A suction cup's holder slides on this stem as the robot presses down. The stem also keeps the hoses below it pointing the right way. Heights are from its lower shoulder.

- Below 0: a block with an M5 × 0.5 socket, threaded 6.8 mm deep. Air ports begin 6 mm down. The stem must close the socket and stay clear of the ports.
- Around it: a bushing with a hexagonal bore, 6.1 mm across flats and 18.7 mm long. Its top is at 36 mm when the stem is fully out, and it moves down 17.3 mm.
- On top: an M5 lock nut, 5 mm high, which lands on the bushing's top at 36 mm. Its nylon ring ends 4.5 mm above its base.
- Rotation within 5°.
- 100 N along the axis, or sideways at the ports, 8.5 mm below 0.
- Greased, millions of strokes; 20,000 a year.

Drawn hexagon bar, 6 mm across flats, already has the guide surface that the bushing needs. Only the ends are turned and threaded; the flats stay as drawn. In the 6.1 mm bore the stem can turn about 1.7° either way.

The shoulders are 36 mm apart, so the lock nut seats on the stem just as it meets the bushing. The foot is 6 mm long: it fills the socket down to the ports and no further. Being solid, the stem closes the air way, but the thread around it would still leak. So the foot goes in with anaerobic thread locker, which seals the thread and keeps the block from turning on the stem.

The upper stud is 5.6 mm long with a rounded tip. Its full thread runs to 4.7 mm, past the end of the nylon ring, so the whole ring grips. A short relief at each shoulder lets the mating thread run right up to it. Along the axis 100 N puts 9 MPa on the thinner one, 3.8 mm across. Sideways, 100 N × 25.8 mm puts about 115 MPa in the hexagon, to be tested. Brass C360 threads cleanly.

The model, in OpenSCAD:

```openscad
// Side stem. Hexagon bar, threaded at both ends; its lower shoulder stands on z = 0.

$fn = 96;
eps = 0.01;

M5 = 5;
FINE_CHAMFER = 0.4;
SEAT_H = 4;  // the block's raised seat, its top at 0; the spring stands around it
ROD_AF = 6;  // the size of drawn hexagon bar
ROD_FACE_D = 6.4;
FOOT_L = 6;  // the threaded end in the block; it stays above the side ports
FOOT_RELIEF_D = 4.3;
STEM_RELIEF_L = 1;
STUD_L = 5.6;  // the side stem's M5 end: its full thread passes the lock nut's nylon ring
STUD_END_R = 4;
STUD_END_ANGLE = asin(M5 / 2 / STUD_END_R);  // from the axis to the edge of the rounded tip
STUD_END_STEPS = 16;
STUD_RELIEF_D = 3.8;
BUSH_L = 16;
SIDE_SPRING_L = 24;
SIDE_ROD_L = SIDE_SPRING_L - SEAT_H + BUSH_L;  // from the block's seat to the lock nut

// Solid of revolution from (diameter, z) corners; the last one lies on the axis.
module turned(outline) {
    rotate_extrude()
        polygon(concat([[0, outline[0][1]]], [for (p = outline) [p[0] / 2, p[1]]]));
}

// A hexagon with two flats square to y.
module hexagon(across_flats) {
    circle(d = across_flats / cos(30), $fn = 6);
}

// Outline that chamfers a hexagon's corners, down to face_d at both ends.
function corners_off(across_flats, height, face_d, angle = 45) =
    let (clear_d = 1.2 * across_flats,
         rise = (clear_d - face_d) / 2 * tan(angle))
    [[face_d, 0], [clear_d, rise], [clear_d, height - rise], [face_d, height]];

// A stem's M5x0.5 end, from its tip up to the shoulder.
function foot_outline() = [
    [M5 - 2 * FINE_CHAMFER, -FOOT_L],
    [M5, FINE_CHAMFER - FOOT_L],
    [M5, -STEM_RELIEF_L],
    [FOOT_RELIEF_D, -STEM_RELIEF_L],
    [FOOT_RELIEF_D, 0]
];

// The side stem's M5 end, from the upper shoulder over its rounded tip to the axis.
function stud_outline() =
    let (start = SIDE_ROD_L + STEM_RELIEF_L,
         centre = SIDE_ROD_L + STUD_L - STUD_END_R)
    concat(
        [[STUD_RELIEF_D, SIDE_ROD_L], [STUD_RELIEF_D, start], [M5, start]],
        [for (i = [STUD_END_STEPS:-1:0])
            let (a = STUD_END_ANGLE * i / STUD_END_STEPS)
            [2 * STUD_END_R * sin(a), centre + STUD_END_R * cos(a)]]
    );

intersection() {
    translate([0, 0, -FOOT_L - eps])
        linear_extrude(FOOT_L + SIDE_ROD_L + STUD_L + 2 * eps)
            hexagon(ROD_AF);
    turned(concat(foot_outline(), corners_off(ROD_AF, SIDE_ROD_L, ROD_FACE_D), stud_outline()));
}
```
